We need 6,000 small pivots a year, two per robot. Each carries one bearing of a rocking wheel frame on a sheet-steel ear.

Measure from the ear's face. The ear is 3 mm thick with an 8.75 mm hole, and behind it sits an M6 nut. An M6 screw comes in from the free end and clamps the pivot to the ear. The bearing's inner ring has a 10 mm bore, is 9 mm wide and has its middle 7.3 mm from the ear; it should be free to slide a little, because the spacing of the two ears varies. Nothing may touch the bearing's outer ring or the arm round it, which start 4.3 mm from the ear. The load is 200 N across the axis at the bearing's middle, in bumps. The robot works indoors and the joint isn't greased.

A plain 10 mm tube would bear on the ear only in a ring 0.6 mm wide round the 8.75 mm hole. So the sleeve gets a collar, 18 mm across and 2.5 mm thick, which stops short of the bearing.

The load tips the collar with 200 N × 7.3 mm = 1.5 N m. About 170 N of clamp at the 8.5 mm radius of its seat holds that, and an M6 screw gives thousands. At the journal's root the moment is 200 × 4.8 mm, about 1 N m, and the stress only 12 MPa. Strength therefore doesn't choose the steel: 11SMnPb30 is there because it turns fast and cleanly.

The journal is 9.96 mm, a sliding fit, and 10 mm long for a 9 mm ring, which leaves 1 mm for the ears' spacing. The bore is 6.2 mm, close on the screw. The sleeve is turned and drilled from bar, faced on its collar, and blackened, which hardly changes the fit.

CAD program (CadQuery, mm):

```python
"""Pivot sleeve. Its collar spreads the screw's clamp round the ear's hole. The bearing floats on its journal, and so takes up the ears' spacing."""

import cadquery as cq

PIVOT_BORE = 10
SLEEVE_D = PIVOT_BORE - 0.04
SLEEVE_L, SLEEVE_BORE, SLEEVE_COLLAR_D, SLEEVE_COLLAR = 12.5, 6.2, 18, 2.5


def sleeve_outline():
    """(radius, z) along the pivot sleeve, from the face that sits on the ear."""
    collar, journal = SLEEVE_COLLAR_D / 2, SLEEVE_D / 2
    return [(collar - 0.5, 0), (collar, 0.5), (collar, SLEEVE_COLLAR), (journal, SLEEVE_COLLAR), (journal, SLEEVE_L - 0.3), (journal - 0.3, SLEEVE_L)]


bore = SLEEVE_BORE / 2
result = (
    cq.Workplane("XZ")
    .polyline([(bore, 0), *sleeve_outline(), (bore, SLEEVE_L)])
    .close()
    .revolve(360, (0, 0, 0), (0, 1, 0))
)
```
